Chest pieces of a toy robot need a thin strip between them and what lies below, five to a robot or 250,000 a year. Measured from the strip's middle, two of the five press onto solid studs at ±4 and ±12 mm. The other three press onto hollow studs at −8, 0 and 8 mm, bored 3.0 mm. All studs are 4.84 mm across and 1.7 mm high. The pieces on top expect the same studs at ±4 and ±12 mm, 3.2 mm above the surface below. The strip has one 8 × 32 mm field of the grid, with neighbours on all sides. An eight-year-old presses it on and pulls it off many times.

The awkward demand is to hold on two stud patterns half a step apart. The long walls can do it for both: they stand 4.8 mm apart and grip a 4.84 mm stud anywhere along the strip.

Three posts hang under the roof at −8, 0 and 8 mm. On solid studs they fall in the gaps between them. On hollow studs they enter the bores, so they are 2.8 mm and go freely into 3.0 mm. There they place the strip lengthways, to 0.1 mm either way; on solid studs the end walls do, 28.8 mm apart over a row of 28.84 mm. The posts leave the grip to the walls; tight posts would add three more fits to push against.

The outline is 31.8 × 7.8 mm, 0.1 mm inside the field all round. A 1.2 mm roof leaves 2.0 mm of depth for 1.7 mm studs.

ABS, injection moulded, holds these few hundredths and springs back. The mould parts at the underside, and the gate breaks off on a stud.

CAD program (FreeCAD, mm):

```python
"""Plate 1x4."""

import math
import FreeCAD as App
import Part
from FreeCAD import Vector

PITCH = 8.0
PLATE = 3.2
GAP = 0.1  # a piece ends this far inside the grid
WALL = 1.5
ROOF = 1.2
DRAFT = 0.6  # degrees
STUD_D = 4.84  # 0.04 tight between the walls
STUD_H = 1.7
LEAD_IN = 0.3  # chamfer on studs
SLIM_POST_D = 2.8  # under the 1 x 4 plate: its walls grip hollow studs, and its posts go freely into them
LEAN = math.tan(math.radians(DRAFT))


def size(studs):
    return studs * PITCH - 2 * GAP


def grid(nx, ny):
    return [((i - (nx - 1) / 2) * PITCH, (j - (ny - 1) / 2) * PITCH) for i in range(nx) for j in range(ny)]


def block(length, width, z0, z1):
    inset = abs(z1 - z0) * LEAN
    outlines = []
    for x, y, z in [(length / 2, width / 2, z0), (length / 2 - inset, width / 2 - inset, z1)]:
        corners = [Vector(-x, -y, z), Vector(x, -y, z), Vector(x, y, z), Vector(-x, y, z)]
        outlines.append(Part.makePolygon(corners + corners[:1]))
    return Part.makeLoft(outlines, True, True)


def post(d, z0, z1, places):
    """Round posts or holes that are d across at z0 and narrow towards z1."""
    height = abs(z1 - z0)
    return [
        Part.makeCone(d / 2, d / 2 - height * LEAN, height, Vector(x, y, z0), Vector(0, 0, z1 - z0))
        for x, y in places
    ]


def stud():
    radius = STUD_D / 2
    shank = Part.makeCylinder(radius, STUD_H - LEAD_IN)
    tip = Part.makeCone(radius, radius - LEAD_IN, LEAD_IN, Vector(0, 0, STUD_H - LEAD_IN))
    return shank.fuse(tip)


def studs(places, z):
    shape = stud()
    return [shape.translated(Vector(x, y, z)) for x, y in places]


def underside(nx, ny, depth, post_d):
    """The room under a brick, with its posts."""
    room = block(size(nx) - 2 * WALL, size(ny) - 2 * WALL, 0, depth)
    return room.cut(post(post_d + 2 * depth * LEAN, depth, 0, grid(max(nx - 1, 1), max(ny - 1, 1))))


def brick(nx, ny, height=PLATE, post_d=SLIM_POST_D):
    """A plate or brick."""
    part = block(size(nx), size(ny), 0, height)
    part = part.cut(underside(nx, ny, height - ROOF, post_d))
    return part.multiFuse(studs(grid(nx, ny), height)).removeSplitter()


result = brick(4, 1)
Part.show(result)
```
